A drone's camera head tilts through 90° between two cheeks 23.8 mm apart, and this is its front half; 20,000 a year. Measure from the tilt axis, midway between the cheeks, forward and up; left and right are the camera's own. The rear half meets it in the plane of the axis, with an outline of 23.5 x 19.4 mm and 2 mm screw holes at 5.6 left, 6.2 up and 5.6 right, 6.2 down. The screws are thread-forming, 1.7 x 5 mm, and their heads bear 1.2 mm behind the joint.

On the axis, a moulded pivot enters from each side, nominally 5 mm and 4.9 across where it passes the head's wall. The right one is the head's bearing, and the left one must run clear. The camera has a square holder, 8.5 mm wide and 4 deep, with a 6.5 mm lens barrel that stands 0.8 in front of it. Its board, 0.8 thick and as high as the holder, lies behind it and reaches 8 mm to the right. Behind the board, the tilt servo is 6.2 mm high and reaches 3.1 ahead of the axis. In front go a 0.5 mm window, its face 10 mm ahead of the axis, and round it a 0.3 mm trim ring of 21.7 x 17.6 mm outline. The lens must sit square and central. Mass counts.

The housing is a cup that opens to the rear, so the mould draws along the lens axis and needs no slides. ABS is light and stiff enough for a head this small, and the side walls are only about 1.1 mm thick.

The 1.2 mm front wall is the camera's reference. The holder sits flat against it, between four short ribs that leave an opening of 8.6 mm. The lens looks through a 7.4 mm hole that flares to 9.4, so its edge stays out of the picture.

Outside, a recess 0.3 mm deep takes the trim ring flush. The window is glued on the same floor.

Two bosses run back to the joint, each tied to the wall by a rib, with 1.3 mm pilots for thread-forming screws. The pivot holes are split by the joint, so each half carries half of them: 5.02 mm on the right as a bearing and 5.4 on the left for clearance.

CAD program (build123d, mm):

```python
"""Camera front housing. The origin lies on the tilt axis, midway between the cheeks; the lens looks toward -y, +x is the camera's left and +z is up."""

import math
from build123d import *

WALL = 1.2
THIN_WALL = 1.0
DRAFT = 1.0
PILOT_D = 1.3
PILOT_DEPTH = 4.8
BOSS_D = 3.5
HEAD_FACE = [(10.9, -9.7, 5.2), (12, 0, 40), (10.9, 9.7, 5.2)]
HEAD_FRONT = 10
BEZEL_INSET = 0.9
BEZEL_T = 0.3
CAMERA_WINDOW_T = 0.5
LENS_HOLE_D = 7.4
LENS_HOLDER = (8.5, 4)
HEAD_SCREWS = [(5.6, 6.2), (-5.6, -6.2)]
CHEEK_IN = 11.9
PIVOT_D = 5
PIVOT_END_X = 10.2


def slope(angle):
    return math.tan(math.radians(angle))


def whole(half):
    """The corners of a half outline and their mirror images."""
    return [*half, *((-c[0], *c[1:]) for c in half[::-1] if c[0])]


def oblong(x0, x1, y0, y1, r=0.0):
    return [(x0, y0, r), (x1, y0, r), (x1, y1, r), (x0, y1, r)]


def rim(corners, z=0.0, inset=0.0):
    """The closed outline through corners (x, y, radius) at height z, moved inward by inset."""
    points = [Vector(c[0], c[1], z) for c in corners]
    way = math.copysign(1, sum(a.X * b.Y - b.X * a.Y for a, b in zip(points, points[1:] + points[:1])))
    ends = []
    for k, (point, corner) in enumerate(zip(points, corners)):
        a, b = (point - points[k - 1]).normalized(), (points[(k + 1) % len(points)] - point).normalized()
        point += Vector(-a.Y - b.Y, a.X + b.X) * (way * inset / (1 + a.dot(b)))
        half_turn = math.acos(max(-1, min(1, a.dot(b)))) / 2
        r = max(corner[2] - inset * math.copysign(1, a.cross(b).Z * way), 0.2) if len(corner) > 2 and corner[2] else 0
        run = r * math.tan(half_turn)
        ends.append((point - a * run, r and point + (b - a).normalized() * (r / math.cos(half_turn) - r), point + b * run))
    edges = []
    for (start, middle, end), following in zip(ends, ends[1:] + ends[:1]):
        if middle != 0:
            edges.append(Edge.make_three_point_arc(start, middle, end))
        if (following[0] - end).length > 1e-5:
            edges.append(Edge.make_line(end, following[0]))
    return Wire(edges)


def ruled(*outlines):
    return Solid.make_loft(list(outlines), ruled=True)


def stepped(corners, *levels):
    """A body on one outline through levels (z, inset): draft and chamfers."""
    return ruled(*(rim(corners, z, inset) for z, inset in levels))


def drafted(corners, root, tip, draft=DRAFT, inset=0.0):
    """A wall, pad or pocket that has the outline at z = root and narrows toward z = tip."""
    return stepped(corners, (root, inset), (tip, inset + abs(tip - root) * slope(draft)))


def prism(corners, z0, z1, inset=0.0):
    return Solid.extrude(Face(rim(corners, z0, inset)), (0, 0, z1 - z0))


def post(x, y, root, tip, d, draft=0.6):
    """A round boss or cored hole: d across at z = tip, wider toward z = root."""
    at = Plane((x, y, root), z_dir=(0, 0, math.copysign(1, tip - root)))
    height = abs(tip - root)
    return Solid.make_cone(d / 2 + height * slope(draft), d / 2, height, at) if draft else Solid.make_cylinder(d / 2, height, at)


def bore(x, y, z0, z1, d):
    return post(x, y, z0, z1, d, 0)


def pilot(x, y, mouth, way, depth=PILOT_DEPTH, d=PILOT_D):
    return post(x, y, mouth - way * 0.1, mouth + way * depth, d - 0.06, 0.8)


def turned(*points):
    """The outline (r, z), revolved about z."""
    return Solid.revolve(Face(Wire.make_polygon([(r, 0, z) for r, z in points])), 360, Axis.Z)


def placed(plane, *shapes):
    return [s.transform_shape(plane.reverse_transform) for s in shapes]


def join(*shapes):
    add(list(shapes))


def cut(*shapes):
    add(list(shapes), mode=Mode.SUBTRACT)


def along_y(*shapes):
    """Shapes built with z toward the lens, laid into the camera's frame."""
    return placed(Plane.XZ, *shapes)


def along_x(*shapes):
    return placed(Plane.YZ, *shapes)


HEAD_PLAN = whole(HEAD_FACE)
HEAD_INNER = HEAD_FRONT - CAMERA_WINDOW_T - WALL


def head_pivots():
    """The clearance hole for the left pivot, and the bearing for the right one."""
    return along_x(bore(0, 0, PIVOT_END_X - 1, CHEEK_IN + 1, PIVOT_D + 0.4), bore(0, 0, 1 - PIVOT_END_X, -CHEEK_IN - 1, PIVOT_D + 0.02))


inner, face, side = HEAD_INNER, HEAD_FRONT - CAMERA_WINDOW_T, LENS_HOLDER[0] / 2 + 0.05
with BuildPart() as housing:
    join(*along_y(stepped(HEAD_PLAN, (0, 0), (face - 0.6, 0.15), (face + BEZEL_T, 0.45))))
    cut(*along_y(drafted(HEAD_PLAN, -0.1, inner, inset=THIN_WALL + 0.1), prism(HEAD_PLAN, face, HEAD_FRONT, BEZEL_INSET - 0.05)))
    cut(*along_y(turned((0, inner - 1), (LENS_HOLE_D / 2, inner - 1), (LENS_HOLE_D / 2, inner + 0.5), (LENS_HOLE_D / 2 + 1, face), (0, face))))
    join(*along_y(*(post(x, z, inner + 0.3, 0, BOSS_D - 0.1) for x, z in HEAD_SCREWS)))
    join(*along_y(*(drafted(oblong(x - 1.1, x + 1.1, z, math.copysign(HEAD_FACE[-1][1] - 0.6, z)), inner + 0.1, 0.3, 0.6) for x, z in HEAD_SCREWS)))  # tie the bosses to the wall
    join(*along_y(*(drafted(oblong(side, side + WALL, -2, 2), inner + 0.1, inner - 2).rotate(Axis.Z, a) for a in range(0, 360, 90))))  # locate the lens holder
    cut(*along_y(*(pilot(x, z, 0, 1) for x, z in HEAD_SCREWS)), *head_pivots())

result = housing.part
```
